This housing closes the rear end of a linear module and carries a servo motor beside it; a belt links motor and screw. Datum: its front face on the screw's axis; x rearward, y to the motor.

- Rear bearing block: pilot 34, 5 long; four M5 on a 30 square.
- Base end: M4 at y ±59.5, z -28; M3 at y ±62.5, z +3.5.
- Motor plate 68.5 x 61.8 x 8, front face x 3, motor axis y 102.5, z +1; slides 3 in and 1 out to tension the belt.
- Locknut 23 in diameter to x 13.5; pulleys up to 48 in diameter, x 17 to 37.
- Belt lid 210 x 72.5 x 2.5 closes the chamber at x 50; M4 at y -57, z -17 and +19.5, and at y 133, z -9.25 and +11.75.
- Top cover, 109 wide, z +25 to +37.5, enters 12; two 3 mm pins at y ±47.5, z +29.5.
- Guide blocks, y ±22 to ±56, z -22.5 to -3, overrun the face by 7.3; the rails, y ±31.5 to ±46.5, z -27 to -14.5, end 7 behind it.
- Two bumpers at y ±34, z +11, M3; hit 11.2 kN together.
- Bed at z -36, tooling at z +42.
- 1,000 a year.

At 1,000 a year a die-casting tool for this size would not pay, so it is milled from 6061-T6: the front with pilot seat and motor recess in one set-up, then the belt chamber from behind.

The body is 210 x 72.5 x 50. A floor 15 thick divides it. In front lie the 34 H7 seat, the cover's notch, 111 wide, and two pockets 8 deep for the rails' ends and the guide blocks. The motor recess is 72.5 wide for the 68.5 plate, which gives the 4 mm of slide, and 11 deep, which leaves 4 of floor. An M4 through the outer wall draws the plate.

The chamber has 4 mm walls above and below. The wall away from the motor is 15 thick, since the end screws pass through it.

The four M5 into the bearing block and the four end screws into the base share the hit; how they share it is to be tested.

The part in build123d (millimetres):

```python
"""Belt housing. Origin: front face, on the screw's axis."""

from math import asin, cos, degrees, radians, tan
from build123d import *

PITCH = {3: 0.5, 4: 0.7, 5: 0.8, 6: 1}
CLEAR = {3: 3.4, 4: 4.5, 5: 5.5, 6: 6.6}
COUNTERBORE = {3: 6.5, 4: 7.5, 5: 9.5, 6: 11}
EDGE = 0.5
RUN_ON, DRILL_POINT = 3, 118  # pitches that a tap drill runs past its thread; its point
SCREW_Z = 36
PORT_HIGH, PORT_LOW = (62.5, 39.5), (59.5, 8)
PORT_DEPTH = 10
RAIL_Y = 39
BUMPER_REAR = (34, 47)
BUMPER_THREAD = 7
BUMPER_POCKET_D, BUMPER_SINK = 24, 2  # the rear pair's seats in the belt housing
REAR_HOLES = 30
PILOT_D = 34
PILOT_L = 5
COVER_Z0 = 61
TOP_Z = 73.5
COVER_PORT = (47.5, 65.5)
HOUSING_L, HOUSING_W, HOUSING_Y0, HOUSING_Z0 = 50, 210, -67, 1
HOUSING_H, HOUSING_Y1 = TOP_Z - HOUSING_Z0, HOUSING_Y0 + HOUSING_W
HOUSING_Y, HOUSING_Z = HOUSING_Y0 + HOUSING_W / 2, HOUSING_Z0 + HOUSING_H / 2
HOUSING_EDGE_R = 0.5  # breaks the four outer edges that a hand meets
NOTCH_L, NOTCH_W, NOTCH_CHAMFER = 12, 111, 2
NOTCH_R = 1.5  # the two lower corners
RECESS_W, RECESS_H, RECESS_R, PLATE_SINK = 72.5, 62, 3.5, 3
TONGUE_W, TONGUE_H, TONGUE_R = 4.5, 36, 0.5  # stands into the recess from its far side
HOUSING_WALL, HOUSING_FLOOR, CHAMBER_Y0, CHAMBER_Y1, CHAMBER_R = 4, 15, -52, 138, 6.5
LID_BOSS_Y, LID_BOSS_H, LID_BOSS_R, LOCKNUT_BORE, PULLEY_PASSAGE = 129, 30, 2, 28, 50
OVERRUN_W, OVERRUN_Z0, OVERRUN_Z1, OVERRUN_R, OVERRUN_DEPTH = 36, 8.5, 34, 5, 8  # pockets for the rails' ends and the rear guide blocks
BLOCK_SCREW_SEAT, END_SCREW_SEAT = 8, 12  # walls under the screw heads
LID_SCREW_SPAN = 190
LID_PITCH_NEAR = 36.5
LID_PITCH_FAR = 21
LID_HOLES = [(side * LID_SCREW_SPAN / 2, up * pitch / 2) for side, pitch in ((-1, LID_PITCH_NEAR), (1, LID_PITCH_FAR)) for up in (-1, 1)]
TOOTH_PITCH = 5
PULLEY_TEETH = 28
BELT_TEETH = 69
CENTRES = (BELT_TEETH - PULLEY_TEETH) * TOOTH_PITCH / 2
MOTOR_Z = 37
BELT_TILT = degrees(asin((MOTOR_Z - SCREW_Z) / CENTRES))
MOTOR_Y = CENTRES * cos(radians(BELT_TILT))
PLATE_T = 8
SLACK = 3
TAKE_UP = 1
PLATE_SCREWS = (34, 53)
TENSION_DROP = 13
TENSION_SINK = 4.2
PLATE_TRAVEL, PLATE_SHIFT, RECESS_DEPTH = SLACK + TAKE_UP, (SLACK - TAKE_UP) / 2, PLATE_SINK + PLATE_T
TENSION_WALL = HOUSING_Y1 - MOTOR_Y - RECESS_W / 2 + TONGUE_W
DOWN = (Align.CENTER, Align.CENTER, Align.MAX)
STANDING = (Align.CENTER, Align.MIN)


def rear_face(x=0, z=0):
    """Plane that looks along +X, drawn in Y and height, on a piece whose origin is at height z."""
    return Plane((x, 0, -z), x_dir=(0, 1, 0), z_dir=(1, 0, 0))


def front_face(x=0, z=0):
    """The same, looking along -X."""
    return Plane((x, 0, -z), x_dir=(0, -1, 0), z_dir=(-1, 0, 0))


def far_side(x, y, z):
    """A place on a face that looks along +Y."""
    return Location((x, y, z), (-90, 0, 0))


def both_sides(*half):
    return [*half, *((-y, z) for y, z in reversed(half))]


def drill(d, depth):
    Cylinder(d / 2, depth, align=DOWN, mode=Mode.SUBTRACT)


def bore(d, depth):
    """A seat with a lead-in."""
    drill(d, depth)
    Cone(d / 2, d / 2 + EDGE, EDGE, align=DOWN, mode=Mode.SUBTRACT)


def blind(d, depth):
    """A drilled hole that ends in the drill's point."""
    drill(d, depth)
    with Locations((0, 0, -depth)):
        Cone(0, d / 2, d / 2 / tan(radians(DRILL_POINT / 2)), align=DOWN, mode=Mode.SUBTRACT)


def tap(size, depth):
    drill(size, depth)
    blind(size - PITCH[size], depth + RUN_ON * PITCH[size])


def counterbore(size, sink, depth):
    drill(COUNTERBORE[size], sink)
    drill(CLEAR[size], depth)


def housing_outline():
    """The belt housing about its middle."""
    with BuildSketch() as outline:
        RectangleRounded(HOUSING_W, HOUSING_H, HOUSING_EDGE_R)
    return outline.sketch


def chamber_outline():
    """The belt chamber; a boss at its far end takes the lid's screws."""
    with BuildSketch() as chamber:
        with Locations((CHAMBER_Y0, HOUSING_Z)):
            Rectangle(CHAMBER_Y1 - CHAMBER_Y0, HOUSING_H - 2 * HOUSING_WALL, align=(Align.MIN, Align.CENTER))
        with Locations((LID_BOSS_Y, HOUSING_Z)):
            RectangleRounded(LID_BOSS_H, LID_BOSS_H, LID_BOSS_R, align=(Align.MIN, Align.CENTER), mode=Mode.SUBTRACT)
        ends = chamber.vertices().group_by(Axis.X)
        fillet(ends[0] + ends[-1], CHAMBER_R)
    return chamber.sketch


def recess_outline():
    """The motor plate's recess about the motor's axis."""
    with BuildSketch() as recess:
        Rectangle(RECESS_W, RECESS_H)
        with Locations((RECESS_W / 2, 0)):
            RectangleRounded(2 * TONGUE_W, TONGUE_H, TONGUE_R, mode=Mode.SUBTRACT)
        sides = recess.vertices().group_by(Axis.X)
        fillet(sides[0] + sides[-1], RECESS_R)
    return recess.sketch


front, back = rear_face(0, SCREW_Z), rear_face(HOUSING_L, SCREW_Z)
with BuildPart() as housing:
    with BuildSketch(front), Locations((HOUSING_Y, HOUSING_Z)):
        add(housing_outline())
    extrude(amount=HOUSING_L)
    extrude(back * chamber_outline(), amount=HOUSING_FLOOR - HOUSING_L, mode=Mode.SUBTRACT)
    # Notch for the top cover
    with BuildSketch(front) as notch:
        Polygon(*both_sides((NOTCH_W / 2, COVER_Z0), (NOTCH_W / 2, TOP_Z - NOTCH_CHAMFER), (NOTCH_W / 2 + NOTCH_CHAMFER, TOP_Z)), align=None)
        fillet(notch.vertices().group_by(Axis.Y)[0], NOTCH_R)
    extrude(amount=NOTCH_L, mode=Mode.SUBTRACT)
    # Recess for the motor plate, with slots for the pulley and the plate's screws
    with BuildSketch(front), Locations((MOTOR_Y, MOTOR_Z)):
        add(recess_outline())
    extrude(amount=RECESS_DEPTH, mode=Mode.SUBTRACT)
    with BuildSketch(front), Locations((MOTOR_Y - PLATE_SHIFT, MOTOR_Z)):
        SlotCenterToCenter(PLATE_TRAVEL, PULLEY_PASSAGE)
        with GridLocations(*PLATE_SCREWS, 2, 2):
            SlotCenterToCenter(PLATE_TRAVEL, CLEAR[4])
    extrude(amount=HOUSING_FLOOR, mode=Mode.SUBTRACT)
    with Locations(far_side(PLATE_SINK + PLATE_T / 2, HOUSING_Y1, MOTOR_Z - TENSION_DROP - SCREW_Z)):
        counterbore(4, TENSION_SINK, TENSION_WALL)
    # The rear guide blocks run into these pockets as the bumpers give
    with BuildSketch(front), Locations(*both_sides((RAIL_Y, OVERRUN_Z0))):
        RectangleRounded(OVERRUN_W, OVERRUN_Z1 - OVERRUN_Z0, OVERRUN_R, align=STANDING)
    extrude(amount=OVERRUN_DEPTH, mode=Mode.SUBTRACT)
    # Seat for the rear block's pilot, and room for the locknut
    with Locations(front_face()):
        bore(PILOT_D, PILOT_L + EDGE)
        drill(LOCKNUT_BORE, HOUSING_FLOOR)
    # Screws into the rear block and the base, the top cover's pins, the lid and the bumpers
    with Locations(rear_face(HOUSING_FLOOR)), GridLocations(REAR_HOLES, REAR_HOLES, 2, 2):
        counterbore(5, HOUSING_FLOOR - BLOCK_SCREW_SEAT, HOUSING_FLOOR)
    for size, port in ((3, PORT_HIGH), (4, PORT_LOW)):
        with Locations(back), Locations(*both_sides(port)):
            counterbore(size, HOUSING_L - END_SCREW_SEAT, HOUSING_L)
    with Locations(rear_face(HOUSING_FLOOR, SCREW_Z)), Locations(*both_sides(COVER_PORT)):
        drill(CLEAR[3], HOUSING_FLOOR - NOTCH_L)
    with Locations(back), Locations((HOUSING_Y, HOUSING_Z)), Locations(*LID_HOLES):
        tap(4, PORT_DEPTH)
    with Locations(front_face(0, SCREW_Z)), Locations(*both_sides(BUMPER_REAR)):
        drill(BUMPER_POCKET_D, BUMPER_SINK)
        tap(3, BUMPER_SINK + BUMPER_THREAD)

result = housing.part
```
